A ducted fan on a model aircraft is held on an M6 x 1 aluminium stud, and this part tightens it. The datum is the end of a metal sleeve round the stud, 8.0 mm outside and 6.3 mm inside. The part must seat on that sleeve with 1.2 kN, from 1.5 N m of tightening. The fan's nylon hub lies 1.15 mm below the datum and mustn't be clamped hard; an O-ring, 8 mm inside and 1.5 mm thick, has to press on it instead. The stud ends 7.35 mm above the datum. At 8 mm the flat post of a nose cone, 11 mm across, needs a square seat. The inside of the cone limits the room to about 28 mm across. The yearly need is 20. The collar below, which carries the sleeve, is turned from 14 mm hexagon bar.

The collar's 14 mm hexagon bar serves here too, in 6061-T6, so there is one stock size and a standard spanner fits. Recess and thread are cut in one chucking, which keeps the seat square to the thread; then the top is faced.

The recess is 12 mm across and 1 mm deep. Its floor lands on the sleeve and takes the full 1.2 kN. The rim then stops 0.15 mm above the nylon, so only the O-ring touches the hub. The ring is squeezed from 1.5 to 1.15 mm, or 23%, and has 0.5 mm of room round it to spread.

The height is 9 mm, which puts the top face 8 mm above the sleeve for the nose cone's post. About 7 mm of thread engages the stud, more than its diameter, which suits aluminium on aluminium. The corners are turned off at 30 degrees at both ends.

The part in CadQuery (millimetres):

```python
"""Impeller nut. An M6 nut from the collar's bar: the floor of its recess seats on the sleeve and squeezes the O-ring. z = 0 is the rim's lower face, 1 mm below the sleeve's end"""

import math

import cadquery as cq

STUD_D = 6
COLLAR_AF = 14
HEX_LAND, HEX_CHAMFER = 13.6, (2, 1.15)  # the faces of collar and nut, and the 30 degree cut across their corners
NUT_H, NUT_RECESS_D, NUT_RECESS = 9, 12, 1


def hexagon_side(height):
    """The turned outline of a length of hexagon bar, from its lower face to its upper one."""
    land, (out, up) = HEX_LAND / 2, HEX_CHAMFER
    return (land, 0), (land + out, up), (land + out, height - up), (land, height)


turned = (
    cq.Workplane("XZ")
    .polyline([
        (NUT_RECESS_D / 2, 0),
        *hexagon_side(NUT_H),
        (STUD_D / 2, NUT_H),
        (STUD_D / 2, NUT_RECESS),
        (NUT_RECESS_D / 2, NUT_RECESS),
    ])
    .close()
    .revolve(360, (0, 0, 0), (0, 1, 0))
)

result = (
    cq.Workplane("XY")
    .polygon(6, COLLAR_AF / math.cos(math.pi / 6))
    .extrude(NUT_H)
    .intersect(turned)
)
```
